On top of a driverless truck a small housing carries a navigation laser of 0.9 kg, with a second scanner inside. This part is the housing's top and front. It fits between two side plates 156 mm apart, which run 205 mm back from the front face; the front is 145 mm high, down to a sloping underside. The laser's base is 106 mm square and centred 64 mm behind the front. It takes four M5 screws on an 84 mm square, a cable in the middle, and three levelling screws that press on the top at 46 mm radius. The screws' inner side is out of reach once the housing is closed. Dry indoor air; 100 a year.

The laser needs one flat, unbroken seat, and the load is under 10 N. So the top and front are one piece of 2 mm DC01 sheet, laser-cut and folded once with a 2 mm inside radius. That leaves no weld along the front edge, where it would pull the seat out of flat.

Nobody can hold a nut inside the closed housing, so the four laser holes are 6.4 mm for pressed-in M5 clinch nuts. A 24 mm hole in the middle passes the cable. The three levelling screws press on plain sheet, so the laser can be tilted without slots or packing.

The piece is 156 mm wide and fits between the side plates, which are welded to its edges and stiffen both faces. The front ends 142 mm below the top, 3 mm short of the sloping underside.

CAD program (CadQuery, mm):

```python
"""Laser tower."""

import cadquery as cq

TOWER_T = 2
TOWER_HALF = 80
TOWER_Y = (-495, -290)
TOWER_TOP = 2030
TOWER_CHIN = 1885
LASER_Y = -431
LASER_PITCH = 84
CLINCH = {4: (5.4, 7.9, 2), 5: (6.4, 8.7, 2), 6: (8.7, 11, 4)}  # hole, body, height

BOX_FOLD = 2  # inside radius of the 2 mm pieces
LASER_SCREWS = [(s * LASER_PITCH / 2, LASER_Y + k * LASER_PITCH / 2) for s in (1, -1) for k in (1, -1)]


def make_laser_tower():
    """Top and front of the housing under the navigation laser, in the truck's coordinates:
    the middle is x = 0, the front face lies at y = -495 and looks toward -y, and the top face lies at z = 2030."""
    t, r, (front, back), half = TOWER_T, BOX_FOLD, TOWER_Y, TOWER_HALF - TOWER_T
    nose = front + t + r
    return (
        cq.Workplane("YZ")
        .moveTo(back, TOWER_TOP)
        .lineTo(nose, TOWER_TOP)
        .tangentArcPoint((front, TOWER_TOP - t - r), relative=False)
        .lineTo(front, TOWER_CHIN + 3)
        .lineTo(front + t, TOWER_CHIN + 3)
        .lineTo(front + t, TOWER_TOP - t - r)
        .tangentArcPoint((nose, TOWER_TOP - t), relative=False)
        .lineTo(back, TOWER_TOP - t)
        .close()
        .extrude(half, both=True)
        .faces(">Z")
        .workplane(origin=(0, 0, TOWER_TOP))
        .pushPoints(LASER_SCREWS)
        .hole(CLINCH[5][0])
        .faces(">Z")
        .workplane(origin=(0, 0, TOWER_TOP))
        .pushPoints([(0, LASER_Y)])
        .hole(24)
    )


result = make_laser_tower()
```
